The pinion turns the push of two racks into a quarter turn for a valve below and a switch box above. Heights are in mm from the cylinder's axis.
- Racks: module 1.5, 20 degrees, 28 wide, centred on 0, with pitch lines 13.5 either side of the pinion's axis.
- Torque at 8 bar: 2 × 2,494 N × 13.5 mm = 67 Nm.
- Valve: a 13.88 square sleeve from -39 to -27. The valve's face is at -43.
- Housing: 32 bore below; a bush of 22 bore from 32.1 to 41.1; an 18 bore from there to the top face at 46. The pinion goes in from below. Two washers, each 1 thick, lie on the top face, from 46 to 48, and carry its circlip.
- A stop cam, 12 thick, must be driven between 20 and 32. Stop screws push it sideways with 6.4 kN.
- Top end to VDI/VDE 3845: 20 above the housing, slot 4 × 4. A cap clips on there.
- The top gets hosed down.
- Make 6,000 a year.

One shaft carries the gear, the cam's drive and both output ends, so no joint adds play between them. It is C45, turned from bar and hobbed, then nickel-plated because its top end stands in the wet.

The gear has 18 teeth on a 27 mm pitch circle. The same teeth run on upward, turned down to 26.5 mm, and become the stop cam's spline; the step at 20 mm is the cam's seat. The hob runs out below into a 23 mm waist, 14 mm long, and above over the 21.84 mm journal. Both are smaller than the 23.25 mm tooth root.

Diameters fall from 31.8 mm at the foot to 16 mm at the top, so the pinion passes up through housing, cam and bush. Grooves take a guide ring, two O-rings and the circlip that holds it up.

The foot has a 14 mm square socket, 16 mm deep, for the sleeve. The top has a 12 mm square with a catch groove for the cap.

CAD program (CadQuery, mm):

```python
"""Pinion."""

from math import acos, cos, degrees, pi, radians, sin, tan
import cadquery as cq


def polar(r, angle):
    return r * cos(radians(angle)), r * sin(radians(angle))


DRILL_POINT, PRESSURE_ANGLE = 140, 20
SOCKET = 14
SOCKET_DEPTH = 16
BOTTOM = -43
TOP = 46
MODULE, TEETH, BACKLASH, FACE_W = 1.5, 18, 0.1, 28
PITCH_R = MODULE * TEETH / 2
TIP_R = PITCH_R + MODULE
TEETH_END = FACE_W / 2 + 1
LOWER_BORE, UPPER_BORE, JOURNAL_PLAY, WAIST_D = 32, 18, 0.2, 23
STOP_Z = 28.5
CAM_T = 12
CAM_SEAT_D = 26.5
CAM_TOP = STOP_Z + 3.5
UPPER_BEARING_BORE, UPPER_BEARING_LENGTH = 22, 9
CAM_Z = CAM_TOP - CAM_T
JOURNAL_R, JOURNAL_TOP = UPPER_BEARING_BORE / 2 - 0.08, CAM_TOP + UPPER_BEARING_LENGTH  # runs free once the bush is pressed in
PINION_FOOT, PINION_TOP, DRIVE_Z, DRIVE_D, DRIVE_SQUARE, SLOT = BOTTOM + 0.5, TOP + 20, TOP + 8, 16, 12, 4  # VDI/VDE 3845
LOWER_R, UPPER_R = (LOWER_BORE - JOURNAL_PLAY) / 2, (UPPER_BORE - JOURNAL_PLAY) / 2
PINION = [(DRIVE_D / 2 - 0.5, PINION_TOP), (DRIVE_D / 2, PINION_TOP - 0.5), (DRIVE_D / 2, DRIVE_Z - 0.5), (UPPER_R, DRIVE_Z - 2.5), (UPPER_R, JOURNAL_TOP),
          (JOURNAL_R - 0.3, JOURNAL_TOP), (JOURNAL_R, JOURNAL_TOP - 0.4), (JOURNAL_R, CAM_TOP), (CAM_SEAT_D / 2 - 0.8, CAM_TOP), (CAM_SEAT_D / 2, CAM_TOP - 1),
          (CAM_SEAT_D / 2, CAM_Z), (TIP_R, CAM_Z), (TIP_R, -29), (LOWER_R, -30.4), (LOWER_R, PINION_FOOT)]
# Grooves: root diameter, middle, width
HOB_RELIEF = (WAIST_D, -TEETH_END - 7, 14)
RING_SIDE_PLAY = 0.2
LOWER_BEARING, LOWER_SEAL = (28.9, BOTTOM + 9.7, 4 + RING_SIDE_PLAY), (28.8, BOTTOM + 5.2, 2.6)
UPPER_SEAL, PINION_CLIP = (14.8, TOP - 2.2, 2.6), (17, TOP + 2.65, 1.3)  # DIN 471
KNOB_CATCH = (DRIVE_SQUARE - 1, DRIVE_Z + 1.2, 2.4)
PINION_GROOVES = [PINION_CLIP, KNOB_CATCH, UPPER_SEAL, HOB_RELIEF, LOWER_BEARING, LOWER_SEAL]
# Holes: height, way (1 up, -1 down), diameter, depth, pitch
SOCKET_PILOT = (PINION_FOOT, 1, SOCKET + 0.5, SOCKET_DEPTH + 2, 0)
PINION_THREAD = (PINION_TOP, -1, 6, 12, 1)  # VDI/VDE 3845


def revolved(points):
    """Revolves a closed (radius, height) outline about the Z axis."""
    return cq.Workplane("XZ").polyline(points).close().revolve(360, (0, 0, 0), (0, 1, 0))


def turned(profile):
    return revolved([(0, profile[0][1]), *profile, (0, profile[-1][1])])


def grooved(d, z, width):
    return revolved([(d / 2, z - width / 2), (d + 5, z - width / 2), (d + 5, z + width / 2), (d / 2, z + width / 2)])


def tap_drill(d, depth, pitch):
    """Diameter and depth of the drilled hole."""
    return round((d - pitch) * 20) / 20, depth + 1.6 * pitch


def drilled(z, way, d, depth, pitch):
    drill_d, drill_depth = tap_drill(d, depth, pitch)
    wall = [(d / 2, 0), (d / 2, depth)] + [(drill_d / 2, depth), (drill_d / 2, drill_depth)] * (drill_depth > depth)
    point = drill_d / 2 * tan(radians(90 - DRILL_POINT / 2))
    return revolved([(r, z + way * h) for r, h in [(0, 0), *wall, (0, drill_depth + point)]])


def involute(work, addendum=1):
    """Draws the outline of the gear on a workplane, with a tooth on +X."""
    alpha = radians(PRESSURE_ANGLE)
    base, root, tip = PITCH_R * cos(alpha), PITCH_R - 1.25 * MODULE, PITCH_R + addendum * MODULE
    half = (MODULE * pi / 2 - BACKLASH) / (2 * PITCH_R) + tan(alpha) - alpha
    radii = [base + (tip - base) * k / 4 for k in range(5)]
    flank = [(r, degrees(half - tan(acos(base / r)) + acos(base / r))) for r in radii]
    foot, step = flank[0][1], 360 / TEETH
    work = work.moveTo(*polar(root, -foot))
    for at in (k * step for k in range(TEETH)):
        rise = [polar(r, at - a) for r, a in flank]
        fall = [polar(r, at + a) for r, a in reversed(flank)]
        work = (
            work.lineTo(*rise[0])
            .spline(rise[1:], includeCurrent=True)
            .threePointArc(polar(tip, at), fall[0])
            .spline(fall[1:], includeCurrent=True)
            .lineTo(*polar(root, at + foot))
            .threePointArc(polar(root, at + step / 2), polar(root, at + step - foot))
        )
    return work.close()


pinion = turned(PINION)
for groove in PINION_GROOVES:
    pinion = pinion.cut(grooved(*groove))

tooth_gaps = involute(
    cq.Workplane("XY", origin=(0, 0, -TEETH_END)).circle(LOWER_R), addendum=1.2
).extrude(CAM_TOP + TEETH_END)
drive_flats = (
    cq.Workplane("XY", origin=(0, 0, DRIVE_Z))
    .circle(2 * DRIVE_SQUARE)
    .rect(DRIVE_SQUARE, DRIVE_SQUARE)
    .extrude(PINION_TOP - DRIVE_Z)
)
slot = cq.Workplane("XY", origin=(0, 0, PINION_TOP)).box(DRIVE_D, SLOT, 2 * SLOT)
socket = cq.Workplane("XY", origin=(0, 0, PINION_FOOT)).box(SOCKET, SOCKET, 2 * SOCKET_DEPTH)

result = (
    pinion.cut(tooth_gaps)
    .cut(drive_flats)
    .cut(slot)
    .cut(socket)
    .cut(drilled(*SOCKET_PILOT))
    .cut(drilled(*PINION_THREAD))
)
```
